The foot carries a welding robot arm on its stand or cart. Datum: centre of the mounting face, z up.
- Below: six M8 screws on a 170 mm circle from 0°, 20 mm long, into a 10 mm plate; two 8 mm dowels on 160 mm at 30° and 210°, standing 8 mm proud.
- Above: the first joint's spigot, 129.94 mm across and 17.5 mm long, stands on a ledge at z = 72. Twelve M6 × 16 countersunk screws hold it at z = 80, from 15°; a 3 mm key points to +y near its top. A 145 mm rubber band covers the heads. Inside, the joint's own screw heads hang down to z = 70, within 71 mm across. Its zero mark is at +y, just above the band, and the foot's lines up with it.
- Side: an M23 socket facing +y at z = 44, on a 2 mm plate 36 mm wide and 38 mm high, with a 19 mm body and four M3 screws on a 22.6 mm square.
- Inside, reached from below: an M4 earth screw and a 9 × 9 mm cable-tie mount.
- A 148 × 2 mm cover closes the bottom; its button-head screws stay above the mounting face.
- Load: 430 N m, tilting or twisting, and up to 570 N m while a joint's brake slips. Welding shop, IP54. 500 a year.

Tilting at 570 N m pulls the worst bolt with 4 × 570 / (6 × 0.17) = 2.2 kN, little for an M8. The shape can follow the casting: A356 from a gravity die, which 500 a year pays for, then machined at the fits.

The flange is 190 mm across and 17 mm thick, counterbored to leave 8.5 mm under each head, so a 20 mm screw fills the plate's thread. Above it the body narrows to 145 mm. Six flutes, opening outward, give a key straight access to the bolts and leave about 10 mm of wall.

Inside, a shelf from z = 60 to 68 carries the earth screw on a faced boss and gives the tie mount a flat. The cavity is narrowest at the shelf's top and drafted at least 2° both ways, so cores can draw up and down. The cover sits in a 4.5 mm recess, which leaves its screw heads 0.85 mm above the mounting face. The neck is bored to 130 mm and slotted for the key.

The model, in CadQuery:

```python
"""Foot."""

import math
import cadquery as cq

PITCH = {3: 0.5, 4: 0.7, 5: 0.8, 6: 1, 8: 1.25, 10: 1.5}
TAP_DRILL = {3: 2.5, 4: 3.3, 5: 4.2, 6: 5, 8: 6.8}
CLEARANCE = {3: 3.4, 4: 4.5, 5: 5.5, 6: 6.6, 8: 9, 10: 11}
COUNTERBORE = {3: 6, 4: 8, 5: 9.5, 6: 11, 8: 14, 10: 17.5}
SUNK_HEAD = 2.24  # ISO 10642: head across, in thread diameters
LEAD_IN = 0.5
PLAY = 0.04
SEAM_GAP = 0.5
KEY = 3
KEY_PLAY = 0.06

# Where two links meet: a neck over a spigot, a key in a slot, radial screws through both, a rubber band over their heads.
SEAM_D, SEAM_WIDTH, SEAM_NECK, SEAM_BORE = 145, 18, 142, 130
SEAM_SCREW = 6
SEAM_COUNT = 12  # enough to carry the joint's peak moment by friction
SEAM_ROW = 8  # from the neck's root to the screws
SEAM_LEDGE = 3  # the shoulder that a spigot stops on
KEY_SLOT = 5
MARK_D, MARK_DEPTH, MARK_BACK = 1.5, 0.4, 3  # zero marks on both sides of each turning seam

SHOULDER_FRONT = 90
SHOULDER_HEIGHT = 180
FOOT_D, FOOT_FLANGE, FOOT_WAIST, FOOT_MOUTH = 190, 17, (79.5, 42), 131
FOOT_HEIGHT = SHOULDER_HEIGHT - SHOULDER_FRONT - SEAM_WIDTH
FOOT_CIRCLE, FOOT_BOLTS, FOOT_GRIP, DOWEL_CIRCLE, FOOT_DOWEL = 170, 6, 8.5, 160, 8
FLUTE_FLOOR, FLUTE_WIDTH, FLUTE_FLARE, CAST_DRAFT = 74.6, 22, 40, 2
PAD_FACE = 88
PAD_WIDTH = 38
PAD_TOP = 64
INLET_HEIGHT = 44
INLET_BORE = 20
INLET_SQUARE = 22.6
SHELF_EDGE, SHELF_FLOOR, SHELF_TOP, SHELF_ROOT = 30, 60, 68, 3  # cast in the foot, for the earth screw and the cable's tie
EARTH_SCREW = (30, 40)
EARTH_BOSS = 12
EARTH_FACE = 58
COVER_D = 148
COVER_SUNK = 4.5
COVER_CIRCLE = 139
COVER_SCREWS = 6
UP, DOWN = (0, 0, 1), (0, 0, -1)


def tan(angle):
    return math.tan(math.radians(angle))


def circle_of(d, count, start=None):
    """Evenly spaced places on a circle; without a start they straddle the x axis."""
    start = 180 / count if start is None else start
    angles = [math.radians(start + 360 * k / count) for k in range(count)]
    return [(d / 2 * math.cos(a), d / 2 * math.sin(a)) for a in angles]


def turn(*points):
    """Revolves an outline of (radius, z) about z."""
    return cq.Workplane("XZ").polyline(points).close().revolve(360, (0, 0, 0), (0, 1, 0))


def block(x0, x1, y0, y1, z0, z1):
    return cq.Workplane("XY", origin=(x0, y0, z0)).box(x1 - x0, y1 - y0, z1 - z0, centered=False)


def tapped(work, size, depth):
    """Cuts tapped holes at the workplane's points."""
    return work.cboreHole(TAP_DRILL[size], size, depth, depth + 2 * PITCH[size])


def neck():
    end = SEAM_WIDTH - SEAM_GAP
    body = turn((SEAM_BORE / 2, 0), (SEAM_NECK / 2, 0), (SEAM_NECK / 2, end), (SEAM_BORE / 2 + LEAD_IN, end), (SEAM_BORE / 2, end - LEAD_IN))
    return body.cut(block(-(KEY + KEY_PLAY) / 2, (KEY + KEY_PLAY) / 2, 0, SEAM_D, end - KEY_SLOT, end))


def neck_screw():
    """The cutter for one countersunk radial screw, on the x axis."""
    head_sink = SEAM_SCREW / 20  # how far the head lies under the neck, so that the band lies flat
    mouth = (SUNK_HEAD * SEAM_SCREW + 2 * head_sink) / 2
    r = CLEARANCE[SEAM_SCREW] / 2
    outside, inside = SEAM_NECK / 2, SEAM_BORE / 2 - 1
    return (
        cq.Workplane("XZ", origin=(0, 0, FOOT_HEIGHT + SEAM_ROW))
        .polyline([(outside + 0.5, 0), (outside + 0.5, mouth + 0.5), (outside - (mouth - r), r), (inside, r), (inside, 0)])
        .close()
        .revolve(360, (0, 0, 0), (1, 0, 0))
    )


def flute_section(z):
    more = (z - FOOT_FLANGE) * tan(CAST_DRAFT)
    floor, half, reach = FLUTE_FLOOR - more, FLUTE_WIDTH / 2 + more, 26
    x0, wide = floor - 4, half + reach * tan(FLUTE_FLARE)
    return (
        cq.Sketch()
        .polygon([(x0, -half), (x0 + reach, -wide), (x0 + reach, wide), (x0, half), (x0, -half)])
        .circle(floor, mode="s")
        .clean()
        .vertices("<X")
        .fillet(5)
        .moved(cq.Location((0, 0, z)))
    )


def pad_section(z):
    more = (PAD_TOP - z) * tan(CAST_DRAFT)
    length = PAD_FACE + 1 + more
    return (
        cq.Sketch()
        .rect(PAD_WIDTH + 2 * more, length)
        .vertices()
        .fillet(3)
        .moved(cq.Location((0, length / 2, z)))
    )


def foot_body():
    """The flared, fluted foot as one solid, with the socket's pad as cast."""
    edge = FOOT_D / 2 - FOOT_FLANGE * tan(CAST_DRAFT)
    body = (
        cq.Workplane("XZ")
        .moveTo(SEAM_D / 2, FOOT_HEIGHT)
        .lineTo(0, FOOT_HEIGHT)
        .lineTo(0, 0)
        .lineTo(FOOT_D / 2, 0)
        .lineTo(edge, FOOT_FLANGE)
        .lineTo(edge - 1, FOOT_FLANGE)
        .threePointArc(FOOT_WAIST, (SEAM_D / 2, FOOT_HEIGHT))
        .close()
        .revolve(360, (0, 0, 0), (0, 1, 0))
    )
    flute = cq.Workplane("XY").placeSketch(flute_section(FOOT_FLANGE), flute_section(FOOT_HEIGHT + 1)).loft(ruled=True)
    for k in range(FOOT_BOLTS):
        body = body.cut(flute.rotate((0, 0, 0), UP, 360 * k / FOOT_BOLTS))
    pad = cq.Workplane("XY").placeSketch(pad_section(FOOT_FLANGE - 1), pad_section(PAD_TOP)).loft(ruled=True)
    return body.union(pad)


def foot_room():
    """The inside as cast. It is narrowest at the shelf's top, and draws both ways from there."""
    throat, lean = SEAM_BORE / 2 - SEAM_LEDGE, tan(CAST_DRAFT)
    room = turn((0, 0), (FOOT_MOUTH / 2, 0), (throat - (FOOT_HEIGHT - SHELF_TOP) * lean, SHELF_TOP), (throat, FOOT_HEIGHT), (0, FOOT_HEIGHT))
    shelf = (
        cq.Workplane("YZ")
        .polyline([(SHELF_EDGE, SHELF_FLOOR), (FOOT_D, SHELF_FLOOR), (FOOT_D, SHELF_TOP), (SHELF_EDGE - (SHELF_TOP - SHELF_FLOOR) * lean, SHELF_TOP)])
        .close()
        .extrude(FOOT_D, both=True)
    )
    room = (
        room.cut(shelf)
        .edges("%CIRCLE")
        .filter(lambda e: abs(e.Center().z - SHELF_FLOOR) < 0.1)
        .fillet(SHELF_ROOT)
    )
    height = SHELF_FLOOR - EARTH_FACE
    boss = cq.Solid.makeCone(EARTH_BOSS / 2, EARTH_BOSS / 2 - height * tan(10), height, cq.Vector(*EARTH_SCREW, SHELF_FLOOR), cq.Vector(*DOWN))
    return room.cut(cq.Workplane(obj=boss))


part = (
    foot_body()
    .cut(block(-PAD_WIDTH, PAD_WIDTH, PAD_FACE, FOOT_D, FOOT_FLANGE, FOOT_HEIGHT))
    .cut(foot_room())
    .cut(cq.Workplane("XY").circle((COVER_D + SEAM_GAP) / 2).extrude(COVER_SUNK))
    .union(neck().translate((0, 0, FOOT_HEIGHT)))
)

# foot bolts and dowels
part = (
    part.copyWorkplane(cq.Workplane("XY", origin=(0, 0, FOOT_FLANGE)))
    .pushPoints(circle_of(FOOT_CIRCLE, FOOT_BOLTS, start=0))
    .cboreHole(CLEARANCE[8], COUNTERBORE[8], FOOT_FLANGE - FOOT_GRIP, FOOT_FLANGE + 1)
)
part = part.cut(cq.Workplane("XY").pushPoints(circle_of(DOWEL_CIRCLE, 2, start=30)).circle((FOOT_DOWEL + PLAY) / 2).extrude(10))

# inlet
inlet = cq.Workplane(cq.Plane((0, PAD_FACE, INLET_HEIGHT), (1, 0, 0), (0, 1, 0)))
part = part.copyWorkplane(inlet).hole(INLET_BORE, 28)
part = tapped(part.copyWorkplane(inlet).rarray(INLET_SQUARE, INLET_SQUARE, 2, 2), 3, 9)

# neck screws and zero mark
for k in range(SEAM_COUNT):
    part = part.cut(neck_screw().rotate((0, 0, 0), UP, (k + 0.5) * 360 / SEAM_COUNT))
mark = cq.Workplane(cq.Plane((0, SEAM_D / 2 + 0.4, FOOT_HEIGHT - MARK_BACK), (1, 0, 0), (0, 1, 0)))
part = part.copyWorkplane(mark).hole(MARK_D, MARK_DEPTH)

# cover and earth threads
cover = cq.Workplane(cq.Plane((0, 0, COVER_SUNK), (1, 0, 0), DOWN))
part = tapped(part.copyWorkplane(cover).pushPoints(circle_of(COVER_CIRCLE, COVER_SCREWS)), 3, 9)
shelf_top = cq.Workplane("XY", origin=(0, 0, SHELF_TOP))
part = tapped(part.copyWorkplane(shelf_top).pushPoints([EARTH_SCREW]), 4, SHELF_TOP - EARTH_FACE + 2)

result = part
```
